- Closes the long edge of a steel lifting deck and carries the pressure-sensitive strip that stops the deck if it comes down on a hand.
- The deck plate above is 1,550 mm long; the outer face is flush with its edge.
- The strip is 25 mm wide and is glued on, facing down, 80 mm below the plate. It starts 10 mm in from the deck's edge and turns the corner without a step.
- Three brackets support the edge from inside, at mid-length and 645 mm to each side. Similar members along the short sides meet it at the corners.
- The payload stands further in. This edge takes a person's foot: 1 kN between two brackets.
- 60 a year, in oily dust.

The job needs an upright face and a flat ledge under it, which is what a rolled angle gives. I take 80 x 40 x 6 mm in S355. The 80 mm leg puts the ledge at the strip's height. The 40 mm leg points inward and holds the strip, which covers it from 10 to 35 mm, so 5 mm stay free at the inner edge.

A foot between brackets gives 1,000 x 645 / 4 = 161 N m. The upright leg alone has 6 x 80² / 6 = 6,400 mm³, so the stress is 25 MPa.

Both ends are sawn at 45 degrees, 1,550 mm long at the outer face. The mitre lets the ledge run round the corner at one level, so the strip has an unbroken surface. Sawing and welding need no tooling.

The model, in CadQuery:

```python
"""Side skirt. x runs along the edge from mid-length, y inward from the outer face, z up from the ledge's underside, where the strip is glued; the deck plate lies on z = 80. The angle's root is drawn square."""

import cadquery as cq

LENGTH = 1550
SKIRT_H, SKIRT_T = 80, 6
SKIRT_FLANGE = 40  # angle 80 x 40 x 6, whose inward leg carries the trip edge
length = LENGTH

# plan outline, mitred at 45 degrees at both ends
plan = (
    cq.Workplane("XY")
    .polyline([
        (-length / 2, 0),
        (length / 2, 0),
        (length / 2 - SKIRT_FLANGE, SKIRT_FLANGE),
        (-length / 2 + SKIRT_FLANGE, SKIRT_FLANGE),
    ])
    .close()
    .extrude(SKIRT_H)
)

angle = (
    cq.Workplane("YZ")
    .polyline([
        (0, 0),
        (SKIRT_FLANGE, 0),
        (SKIRT_FLANGE, SKIRT_T),
        (SKIRT_T, SKIRT_T),
        (SKIRT_T, SKIRT_H),
        (0, SKIRT_H),
    ])
    .close()
    .extrude(length / 2, both=True)
    .intersect(plan)
)

result = angle
```
